On a 520 g indoor robot the gearbox hangs under the deck, low enough for its 51 mm wheels to turn beneath it. This piece fills the gap. The deck's underside and the gearbox's top are flat, parallel and 21 mm apart.

Two M3 bolts pass from gearbox to deck, 63 mm apart across the robot. From the line between them, the flat tops of the gearbox's side walls run 8 mm forward and 21 mm back (the nose ahead of them is 4.5 mm lower), and its mounting ears span 71 mm. The tyres' inner faces are 38 mm either side of the middle. The piece carries at most the robot's weight, 5 N, plus the bolts' clamping. Mass matters, and five are made a year.

With 5 N to carry, the block needs height and flat faces, and only enough strength for the bolts' clamping. Pine does that at about 31 g; the same block in aluminium would weigh 166 g. Across the grain pine takes about 3 MPa, or 240 N on the 79 mm² under each 8 x 11 mm ear, so the bolts are only nipped up, to 0.1 N·m, which clamps with about 170 N each.

It is cut from planed batten of 40 x 21 mm section, so the height comes with the stock and only the 73 mm length is sawn. The grain then runs across the robot. Paint keeps dirt and damp out.

At 73 mm it clears each tyre by 1.5 mm and leaves 3.3 mm of wood outside each bolt hole. Its 40 mm length runs 18.5 mm ahead of the bolts and 21.5 mm behind, so the flat tops of the gearbox's side walls are backed from end to end. The holes are 3.4 mm, free for M3.

The part in FreeCAD (millimetres):

```python
"""Spacer. Origin in the middle of its front lower edge, y toward the robot's rear, z up; the line between the bolts is at y = 18.5."""

import FreeCAD as App
import Part
from FreeCAD import Vector

SIDES = (1, -1)
M3_CLEAR = 3.4
DECK_T = 3
DECK_TOP = 60.5
DECK_UNDER = DECK_TOP - DECK_T
AXLE_Y = 113
AXLE_Z = 25.5
CASE_TOP = 11
EAR_X = 31.5
EAR_Y = -5
SPACER_W, SPACER_L, SPACER_FRONT = 73, 40, 89.5
SPACER_H = DECK_UNDER - AXLE_Z - CASE_TOP
GEARBOX_BOLTS = [(s * EAR_X, AXLE_Y + EAR_Y) for s in SIDES]

spacer = Part.makeBox(SPACER_W, SPACER_L, SPACER_H, Vector(-SPACER_W / 2, 0, 0))
for x, y in GEARBOX_BOLTS:
    hole = Part.makeCylinder(M3_CLEAR / 2, SPACER_H + 2, Vector(x, y - SPACER_FRONT, -1))
    spacer = spacer.cut(hole)

result = spacer
Part.show(result)
```
